A robot feels rice plants by the change in capacitance of a conductor carried along the edge of a floating sensor head. Design that conductor. The edge is straight and runs 106 mm back from the head's tip, which is the datum. Two insulating spacers stand on it, 25 and 90 mm from the tip, each 10 mm high with an M3 thread in its end. The one at 25 mm also takes a ring terminal. At the tip a second conductor begins on another edge, square to this one. It too stands 10 mm off its edge and starts 5 mm ahead of the tip, and the two must not touch. Stems lean on the part with up to 5 N. It is splashed all day, and the head floats, so weight counts. We build 20 a year.

To feel a stem anywhere along the edge, the strip should cover all of it. It runs from 5 mm ahead of the tip to 105 mm behind, 110 mm in all. At the tip it still leaves 7 mm to the other conductor.

Aluminium sheet conducts well and is light: 110 × 10 × 1.52 mm weighs about 4.5 g. With 5 N on the front end, 30 mm ahead of the first screw, the moment is 150 N mm. Across that 3.4 mm hole 6.6 mm of width remains, so the stress is 59 MPa.

It is laser-cut from 5052-H32 with 1 mm corner radii, so that leaves do not catch. Anodising protects it, but would insulate the terminal, so the area round the hole at 25 mm is masked and stays bare. Splashed, bare aluminium would corrode under the copper terminal, so this joint is coated with waterproof contact grease as it is screwed together.

The part in CadQuery (millimetres):

```python
"""Long electrode."""

import cadquery as cq

M3 = 3.4
MEDIUM = 1.52
ELECTRODE_H = 10
ELECTRODE_START = -5
ELECTRODES = {"Long electrode": (135, 110, (25, 90)), "Short electrode": (45, 64, (19, 47))}  # heading from the tip, length, screws


name = "Long electrode"

_, length, screws = ELECTRODES[name]

result = (
    cq.Workplane("XY")
    .center(ELECTRODE_START + length / 2, 0)
    .rect(length, ELECTRODE_H)
    .extrude(MEDIUM)
    .edges("|Z")
    .fillet(1)
    .cut(
        cq.Workplane("XY")
        .pushPoints([(s, 0) for s in screws])
        .circle(M3 / 2)
        .extrude(MEDIUM)
    )
)
```
